In a toy's gearbox, two identical compound gears sit between a motor pinion and an output wheel. Design that one gear.

- It spins on a fixed 2 mm steel pin. Pins, motor and output axle stand in line, 12.5 mm apart.
- Each stage reduces 4:1 with module 0.5 and a 20° pressure angle. The motor pinion has 10 teeth with +0.3 profile shift; the output wheel has 40 with −0.3.
- Axially, from the gear's lower face: supports at −0.05 and 8.7 mm. The driving teeth cover at least 0 to 2.5. The next wheel lies from 3 mm upwards, up to 8 mm for the output wheel.
- A 4 mm pillar stands round the neighbouring pin beside the large wheel.
- Worst load: 18 N at the output mesh with the toy stalled. Speeds: about 400 and 1,600 rpm.
- Grease once, no service; quiet running.
- 400,000 a year.

Acetal runs on steel with little grease and keeps its tooth shape, and moulding makes both sets of teeth in one shot.

The large wheel has 40 teeth and −0.3 shift, the small one 10 teeth and +0.3. The shift thickens the small teeth and reduces their undercut, while the centres stay at 12.5 mm. The large wheel's tips reach a radius of 10.3 mm, which passes the neighbouring pillar by 0.2.

The large wheel is 2.3 mm wide, so it clears the next wheel by 0.7 mm. The small teeth fill the rest of the 8.55 mm length and cover the whole 5 mm of the output wheel. There, 18 N gives 18/(5 × 0.5 × 0.29) = 25 MPa at the rounded roots. The first gear carries less and simply uses the same piece.

The bore is 2.12 mm in the middle and opens to 2.2 at both ends, for draft from both sides. About 0.9 mm of material remains under the small teeth. End play is 0.2 mm.

CAD program (build123d, mm):

```python
"""Cluster gear."""

import math
from build123d import *

PIN_DRAFT = 0.55
PIN_BORE = 2.12
MODULE, PINION_TEETH, GEAR_TEETH, SHIFT, BACKLASH = 0.5, 10, 40, 0.3, 0.1
GEAR_WIDTH = 2.3
GEAR_STEP = 3
OUTPUT_WIDTH = 5
CLUSTER_LENGTH = GEAR_STEP + OUTPUT_WIDTH + 0.55


def sin(degrees):
    return math.sin(math.radians(degrees))


def cos(degrees):
    return math.cos(math.radians(degrees))


def tan(degrees):
    return math.tan(math.radians(degrees))


def peg(at, u, v, start, end, d, draft=0):
    """A round of diameter d at height start over the plane, drawn to end; it narrows on the way by the draft."""
    base, length = Plane(at.from_local_coords((u, v, start)), at.x_dir, at.z_dir * math.copysign(1, end - start)), abs(end - start)
    return Solid.make_cone(d / 2, d / 2 - length * tan(draft), length, base) if draft else Solid.make_cylinder(d / 2, length, base)


def teeth(count, shift, turn=0):
    """The face of an involute gear of 20 degrees with round roots, with a tooth on X before the turn."""
    pitch = MODULE * count / 2
    base, tip, root = pitch * cos(20), pitch + MODULE * (0.9 + shift), pitch - MODULE * (1.25 - shift)
    involute = lambda r: math.sqrt(max(r / base, 1) ** 2 - 1) - math.acos(min(base / r, 1))
    half = lambda r: math.degrees((math.pi / 2 + 2 * shift * tan(20) - BACKLASH / 2 / MODULE) / count + involute(pitch) - involute(r))
    at = lambda r, angle: Vector(r * cos(angle), r * sin(angle))
    low = root + 0.3 * MODULE
    foot, edges = max(base, low + 0.05), []
    for mid in (turn + 360 * k / count for k in range(count)):
        rise, fall = ([at(r, mid + way * half(r)) for r in (low, foot, (foot + tip) / 2, tip)] for way in (-1, 1))
        edges += [Edge.make_line(*rise[:2]), Edge.make_three_point_arc(*rise[1:]), Edge.make_line(rise[3], fall[3]), Edge.make_three_point_arc(*fall[:0:-1]), Edge.make_line(fall[1], fall[0])]
        edges.append(Edge.make_three_point_arc(fall[0], at(root, mid + 180 / count), at(low, mid + 360 / count - half(low))))
    return Face(Wire(edges))


with BuildPart() as part:
    extrude(teeth(GEAR_TEETH, -SHIFT, 180 / GEAR_TEETH), amount=GEAR_WIDTH, dir=(0, 0, 1))
    extrude(Pos(0, 0, GEAR_WIDTH) * teeth(PINION_TEETH, SHIFT), amount=CLUSTER_LENGTH - GEAR_WIDTH, dir=(0, 0, 1))
    add([peg(Plane.XY, 0, 0, CLUSTER_LENGTH / 2, end, PIN_BORE, -PIN_DRAFT) for end in (0, CLUSTER_LENGTH)], mode=Mode.SUBTRACT)

result = part.part
```
